The pad sits on top of a desk clamp's screw and spreads its thrust over the underside of the desk. It must not turn against the desk while the screw is tightened.

Take the screw's shoulder as z = 0. The shoulder is 8 mm across and pushes upwards with 1.1 kN. Above it comes a 5 mm pivot, 1.9 mm long, and then a head formed after assembly, 7.5 mm across and 1.5 mm high. The head must stay below the pad's upper face. A rubber ring of 40 mm outside and 16 mm inside diameter is bonded to that face. The clamp's back is 22 mm from the screw's axis.

Use is indoors, with bare hands. We need 1,000 a year.

Thrust arrives on an 8 mm shoulder and has to leave over a wide ring, with a screw head hidden in between. A dished disc does both.

It is spun from 1.5 mm DC01 over a mandrel, which is cheap tooling for this number, then trimmed and nickel plated. On the 1.9 mm pivot that thickness leaves 0.4 mm of end play, so the screw turns while the pad stays still. The 5.4 mm hole gives 0.2 mm all round.

The floor is flat over 9 mm, enough for both shoulder and head. The dish is 4 mm deep, which puts the rim face at 5.5 mm, 2.1 mm above the head.

The pad is 39 mm across and clears the clamp's back by 2.5 mm. Its flat rim starts at 28 mm, so 1.1 kN bears on 579 mm²: 1.9 MPa.

The part in CadQuery (millimetres):

```python
"""Pad."""

import math

import cadquery as cq

PAD_D, PAD_T, PAD_DEPTH, PAD_DISH_D, PAD_FLOOR_D, PAD_BEND_R, PAD_HOLE_D = 39, 1.5, 4, 26, 11, 2.5, 5.4

# slope of the dished wall, and the length each bend takes off the straights beside it
slope = math.atan2(PAD_DEPTH, (PAD_DISH_D - PAD_FLOOR_D) / 2)
bend = (PAD_BEND_R + PAD_T) * math.tan(slope / 2)
bend_x, bend_z = bend * math.cos(slope), bend * math.sin(slope)

# ends of the sloping wall on the hollow side, and the step through its thickness
wall_low = (PAD_FLOOR_D / 2 + bend_x, PAD_T + bend_z)
wall_high = (PAD_DISH_D / 2 - bend_x, PAD_T + PAD_DEPTH - bend_z)
through_x, through_z = PAD_T * math.sin(slope), -PAD_T * math.cos(slope)

result = (
    cq.Workplane("XZ")
    # the hollow side, from the hole to the rim
    .moveTo(PAD_HOLE_D / 2, PAD_T)
    .lineTo(PAD_FLOOR_D / 2 - bend, PAD_T)
    .tangentArcPoint(wall_low, relative=False)
    .lineTo(*wall_high)
    .tangentArcPoint((PAD_DISH_D / 2 + bend, PAD_T + PAD_DEPTH), relative=False)
    .lineTo(PAD_D / 2, PAD_T + PAD_DEPTH)
    # the outside, back to the hole
    .lineTo(PAD_D / 2, PAD_DEPTH)
    .lineTo(PAD_DISH_D / 2 + bend, PAD_DEPTH)
    .tangentArcPoint((wall_high[0] + through_x, wall_high[1] + through_z), relative=False)
    .lineTo(wall_low[0] + through_x, wall_low[1] + through_z)
    .tangentArcPoint((PAD_FLOOR_D / 2 - bend, 0), relative=False)
    .lineTo(PAD_HOLE_D / 2, 0)
    .close()
    .revolve(360, (0, 0, 0), (0, 1, 0))
)
```
